Two gearmotors sit behind a robot's hand: one grips, the other rolls the wrist, with up to 5 N m at its own shaft. This part carries both and closes the gearbox in front of it. From the grip motor's axis, x across and y up, the roll motor is at x = -30. Both are 28 mm thick, with 16 mm pilots and four M3 threads on a 22 mm circle. The roll gear turns round the grip axis in the gearbox's own bearings, and the tip of the roll motor's pinion runs in another. The gearbox spans x -47 to 25 and y -29 to 29, with M3 threads at x -41 and 19.5, y ±23. An encoder ring, 29 mm inside and 39 mm outside, is glued to the front face round the grip axis; its lead leaves at (3, 17.5). A bar for a circuit board fixes behind at (-15, 13.5) with an M3 screw. The rear cover has a hump from x -32 to 15, up to y = 47, whose mouth must be closed. A cable duct 9 mm wide arrives above the gearbox at x 5 to 14. Flange sealant goes between plate and gearbox, and the rear cover brings a foam strip round its mouth. Wet outside; 60 a year.

Every feature except one countersink goes straight through, so the plate is cut by laser from 5 mm 6061-T6. The gearbox's bearings set the roll gears' 30 mm spacing, and the two pilot holes must hold the motors in line with them, so the plate is finished in a jig and then anodised. Its 3.4 mm screw holes let it shift 0.2 mm each way, so the pinion's tip is put into its bearing before the screws are tightened.

The outline follows the gearbox, 72 x 58 mm, with a tab up to y = 47 that closes the hump of the rear cover. An opening 9 mm wide through the tab's foot lets the cables pass from the duct into the cover.

The roll motor's 5 N m puts 5,000 / 11 / 4 = 114 N on each of its M3 screws. The grip motor's screw heads fit inside the encoder ring. The bar's screw lies partly under that ring, so it is countersunk. A 3.4 mm hole beneath the ring takes the encoder's lead.

CAD program (FreeCAD, mm):

```python
"""Motor plate. Its tab closes the rear cover's hump. x and y run from the grip motor's axis; z runs forward, which the code calls UP, and the front face is at z = -55."""

import math
import FreeCAD as App
import Part
from FreeCAD import Vector

UP = Vector(0, 0, 1)
CLEAR = {2.5: 2.9, 3: 3.4, 4: 4.5, 5: 5.5, 6: 6.6}  # clearance holes, ISO 273


def circle_of(diameter, count, start=0.0):
    """Places on a bolt circle."""
    return [(diameter / 2 * math.cos(math.radians(start + 360 * k / count)), diameter / 2 * math.sin(math.radians(start + 360 * k / count))) for k in range(count)]


def grid(us, vs):
    return [(u, v) for u in us for v in vs]


def both(half, middle=0.0):
    return (middle - half, middle + half)


def about(centre, spots):
    return [(centre[0] + u, centre[1] + v) for u, v in spots]


def at_z(z, spots):
    return [Vector(x, y, z) for x, y in spots]


HAND_Y = 29
GEARBOX_X = (-47, 25)
GEARBOX_Z = (-55, -32.5)
MOTOR_PLATE_T = 5
ROLL_MODULE = 1
ROLL_TEETH = (42, 18)
ROLL_MOTOR_X = -ROLL_MODULE * sum(ROLL_TEETH) / 2
ROLL_LEAD_AT = (3, 17.5)
HAND_MOTOR_FACE, HAND_MOTOR_HOLES = GEARBOX_Z[0] - MOTOR_PLATE_T, circle_of(22, 4, 45)
GEARBOX_HOLES = grid((-41, 19.5), both(23))
HUMP_X = (-32, 15)
HUMP_TOP = 47
BOARD_BAR_SCREW = (ROLL_MOTOR_X / 2, 13.5)
DUCT_X = 9
DUCT = (9, 6.5)


def outline(z, *corners):
    """A polygon at this height; the third number rounds its corner."""
    points = at_z(z, [corner[:2] for corner in corners])
    arcs = []
    for k, corner in enumerate(corners):
        point, radius = points[k], corner[2]
        back = (points[k - 1] - point).normalize()
        ahead = (points[(k + 1) % len(points)] - point).normalize()
        half = back.getAngle(ahead) / 2
        reach = radius / math.tan(half)
        middle = point + (back + ahead).normalize() * (radius / math.sin(half) - radius)
        arcs.append((point + back * reach, middle, point + ahead * reach))
    edges = []
    for k, arc in enumerate(arcs):
        edges.append(Part.LineSegment(arcs[k - 1][2], arc[0]).toShape())
        edges.append(Part.Arc(*arc).toShape())
    return Part.Face(Part.Wire(edges))


def panel(z, us, vs, radius):
    """A rectangle from us[0] to us[1] and vs[0] to vs[1]."""
    return outline(z, (us[0], vs[0], radius), (us[1], vs[0], radius), (us[1], vs[1], radius), (us[0], vs[1], radius))


def drill(points, way, d, depth):
    """Holes into a face that looks this way."""
    return [Part.makeCylinder(d / 2, depth, point - way * depth, way) for point in points]


def countersink(points, way, d, mouth):
    depth = (mouth - d) / 2
    return [Part.makeCone(d / 2, mouth / 2, depth, point - way * depth, way) for point in points]


plate = outline(
    HAND_MOTOR_FACE,
    (GEARBOX_X[0], -HAND_Y, 7),
    (GEARBOX_X[1], -HAND_Y, 7),
    (GEARBOX_X[1], HAND_Y, 7),
    (HUMP_X[1], HAND_Y, 2.5),
    (HUMP_X[1], HUMP_TOP, 7),
    (HUMP_X[0], HUMP_TOP, 7),
    (HUMP_X[0], HAND_Y, 2.5),
    (GEARBOX_X[0], HAND_Y, 7),
).extrude(UP * MOTOR_PLATE_T)
plate = plate.cut(panel(HAND_MOTOR_FACE, both(DUCT[0] / 2, DUCT_X - 0.5), (HAND_Y - 1.5, HAND_Y + DUCT[1]), 2.2).extrude(UP * MOTOR_PLATE_T))

holes = []
for x in (0, ROLL_MOTOR_X):
    holes += drill(at_z(GEARBOX_Z[0], [(x, 0)]), UP, 16, MOTOR_PLATE_T)
    holes += drill(at_z(GEARBOX_Z[0], about((x, 0), HAND_MOTOR_HOLES)), UP, CLEAR[3], MOTOR_PLATE_T)
holes += drill(at_z(GEARBOX_Z[0], [*GEARBOX_HOLES, ROLL_LEAD_AT, BOARD_BAR_SCREW]), UP, CLEAR[3], MOTOR_PLATE_T)
plate = plate.cut(holes)
# For an ISO 10642 screw.
plate = plate.cut(countersink(at_z(GEARBOX_Z[0], [BOARD_BAR_SCREW]), UP, CLEAR[3], 2.24 * 3))

result = plate
Part.show(result)
```
